- Closes and finishes the open ends of a robot's hollow beam, one at each end; the same piece must fit both. 600 a year.
- Beam: 200 mm wide, 124 mm high, corners of 8 mm radius. Datum: its end face and its underside.
- Fixing points: two M5 threads in the underside, 16 mm from the end and 40 mm apart.
- On top: a steel block, 108 mm wide, stands only 1.5 mm from the end.
- On one side: at one end, a box section passes 5 mm from the beam's side face, and at the other a bracket starts 35 mm from the end.
- Free space beyond the end: at least 100 mm.
- No load but knocks; indoors. A tool may cost up to €5,000.

The cap is a rounded box with a sloping end. In sheet metal that means several welded and ground corners on each piece. At 600 a year, a €5,000 mould costs about €8 a cap in the first year, so I mould it in ABS with 3 mm walls.

It draws off along the beam, with 1° of draft. The mouth is 0.3 mm larger than the beam at each side, plus the draft, so its outside stands 3.9 mm off the beam and passes the box section.

A skirt all round would be simplest, but the steel block leaves no room on top. The skirt therefore reaches 32 mm back only at the underside and curves up the sides to the end face. It stops 3 mm short of the bracket.

Two 5.5 mm holes in the underside take the screws, out of sight. They lie across the draw, which is the mould's one complication.

The part in OpenSCAD (millimetres):

```openscad
// Traverse cap. z is the mould's draw: on the beam the cap is turned 1° about x, top outward, so that its screwed wall lies flat on the underside.
// Its top edge then stands 3 mm off the beam's end face.

$fn = 96;
EPS = 0.01;

CLEAR_5 = 5.5;  // ISO 273, medium
BEAM_W = 200;
BEAM_H = 124;
CAP_WALL = 3;
CAP_PLAY = 0.3;
DRAFT = 1;

CAP_R = 8;
CAP_SKIRT = 32;
CAP_REACH = 57;
CAP_SLANT = 15;
CAP_SCREWS = [[-20, -16], [20, -16]];

RELIEF_TOP = [52, 1];
RELIEF_FOOT = [4, -CAP_SKIRT];
RELIEF_R = 70;

// The inside of a moulded end cap, or with a wall its outside. The beam ends at z = 0, where the screwed wall meets it at y = 0.
module cap_form(wall, below = 0) {
    grow = wall + CAP_SKIRT * tan(DRAFT);
    r = CAP_R + wall;
    inset = r / cos(DRAFT) - wall;  // from the drafted walls at z = 0 to the centres of the corner balls

    hull() {
        // open edge of the skirt
        translate([0, 0, -CAP_SKIRT - below])
            linear_extrude(EPS)
                offset(r = r) offset(delta = -r)
                    translate([-BEAM_W / 2 - CAP_PLAY - grow, -grow])
                        square([BEAM_W + 2 * (CAP_PLAY + grow), BEAM_H + CAP_PLAY + 2 * grow]);

        // rounded corners under the slanted end: [y at z = 0, direction of the draft]
        for (row = [[inset, 1], [BEAM_H + CAP_PLAY - inset, -1]]) {
            z = (CAP_REACH - CAP_R / cos(CAP_SLANT) + (row[0] - BEAM_H / 2) * tan(CAP_SLANT))
                / (1 - row[1] * tan(DRAFT) * tan(CAP_SLANT));
            lean = z * tan(DRAFT);
            for (side = [-1, 1])
                translate([side * (BEAM_W / 2 + CAP_PLAY - inset - lean), row[0] + row[1] * lean, z])
                    sphere(r);
        }
    }
}

module end_cap() {
    difference() {
        cap_form(CAP_WALL);
        cap_form(0, below = EPS);
        for (p = CAP_SCREWS)
            translate([p[0], -2 * CAP_WALL, p[1]])
                rotate([-90, 0, 0])
                    cylinder(d = CLEAR_5, h = 2 * CAP_WALL + 1);
    }
}

// Clears the skirt off the beam, save for the tongue with the screws; drawn in y and z.
module cap_relief() {
    slope = atan2(RELIEF_TOP[1] - RELIEF_FOOT[1], RELIEF_TOP[0] - RELIEF_FOOT[0]);
    centre = RELIEF_TOP + RELIEF_R * [tan(slope / 2), -1];
    steps = 24;

    rotate([90, 0, 90])
        linear_extrude(2 * BEAM_W, center = true)
            polygon(concat(
                [[2 * BEAM_H, RELIEF_TOP[1]]],
                [for (i = [0 : steps])
                    let (a = 90 + slope * i / steps)
                    centre + RELIEF_R * [cos(a), sin(a)]],
                [RELIEF_FOOT,
                 [RELIEF_FOOT[0], RELIEF_FOOT[1] - 1],
                 [2 * BEAM_H, RELIEF_FOOT[1] - 1]]
            ));
}

difference() {
    end_cap();
    cap_relief();
}
```
